Near each corner of a warehouse robot, two plastic covers meet at a vertical seam and need something to screw to. Take the covers' inner face and the top of the base plate as datums. The covers' screws are M4, 14.5 mm to each side of the post's middle, at heights of 11 and 148 mm. The base plate has two M4 threads 22 mm in from the face and 30 mm apart, and a wheel well starts 37 mm in. A sheet-steel plate lies 167 mm up and is screwed down from above by one M4, 16 mm in, on the middle line. It carries under 20 kg of sensors and covers, shared by eight supports. Floors get wet. Quantity: 1,200 a year.

The load is only about 25 N a post, so threads and access settle the shape. I bend one strip of 4 mm S235 into a foot, an upright face and a top tongue. The 4 mm takes M4 threads directly, with no loose nuts behind the covers.

The face is 44 mm wide, so one post serves both covers, with two screws on each side of the seam. The foot runs 30 mm in and stays clear of the wheel well; its two clearance holes stop the post from twisting. The top needs one screw, so the last 12 mm of height narrows to a 20 mm tongue, 24 mm long.

Bends have a 4 mm inside radius, which ends 8 mm up and leaves the lowest cover thread on flat metal. Threads are drilled and tapped after bending, so that bend errors don't move them. Zinc handles the damp.

CAD program (CadQuery, mm):

```python
"""Side post."""

import cadquery as cq

SIDES = (-1, 1)
CLEAR = {3: 3.4, 4: 4.5, 5: 5.5, 6: 6.6, 8: 9, 10: 11}
SHELL_SCREW_Z = (36, 173)
CORNER_SCREW_Y = 349
PANEL_SCREW_Y = 320
BASE_Z = 20
BASE_T = 5
FLOOR = BASE_Z + BASE_T
POST_T = 4
SIDE_POST_W = 44
SIDE_POST_FOOT = 30
POST_TOP = 24
POST_TONGUE_W = 20
POST_SCREW_IN, SIDE_POST_SCREW_PITCH = 8, 30
WAIST_Z = 192

width = SIDE_POST_W
foot = SIDE_POST_FOOT
foot_screws = [s * SIDE_POST_SCREW_PITCH / 2 for s in SIDES]
face_screws = [s * (CORNER_SCREW_Y - PANEL_SCREW_Y) / 2 for s in SIDES]

height = WAIST_Z - FLOOR
bend = 2 * POST_T  # outer radius

post = (
    cq.Workplane("XZ", origin=(0, width / 2, 0))
    .moveTo(-foot, 0)
    .lineTo(-bend, 0)
    .tangentArcPoint((0, bend), relative=False)
    .lineTo(0, height - bend)
    .tangentArcPoint((-bend, height), relative=False)
    .lineTo(-POST_TOP, height)
    .lineTo(-POST_TOP, height - POST_T)
    .lineTo(-bend, height - POST_T)
    .tangentArcPoint((-POST_T, height - bend), relative=False)
    .lineTo(-POST_T, bend)
    .tangentArcPoint((-bend, POST_T), relative=False)
    .lineTo(-foot, POST_T)
    .close()
    .extrude(width)
)

tongue_sides = (
    cq.Workplane("XY", origin=(0, 0, height - 3 * POST_T))
    .pushPoints([(0, s * (width + POST_TONGUE_W) / 2) for s in SIDES])
    .rect(2 * POST_TOP + 2, width)
    .extrude(3 * POST_T)
)

foot_holes = (
    cq.Workplane("XY")
    .pushPoints([(POST_SCREW_IN - foot, y) for y in foot_screws])
    .circle(CLEAR[4] / 2)
    .extrude(POST_T)
)

top_hole = (
    cq.Workplane("XY", origin=(POST_SCREW_IN - POST_TOP, 0, height - POST_T))
    .circle(4 / 2)
    .extrude(POST_T)
)

face_holes = (
    cq.Workplane("YZ")
    .pushPoints([(y, z - FLOOR) for y in face_screws for z in SHELL_SCREW_Z])
    .circle(4 / 2)
    .extrude(-POST_T)
)

result = post.cut(tongue_sides).cut(foot_holes).cut(top_hole).cut(face_holes)
```
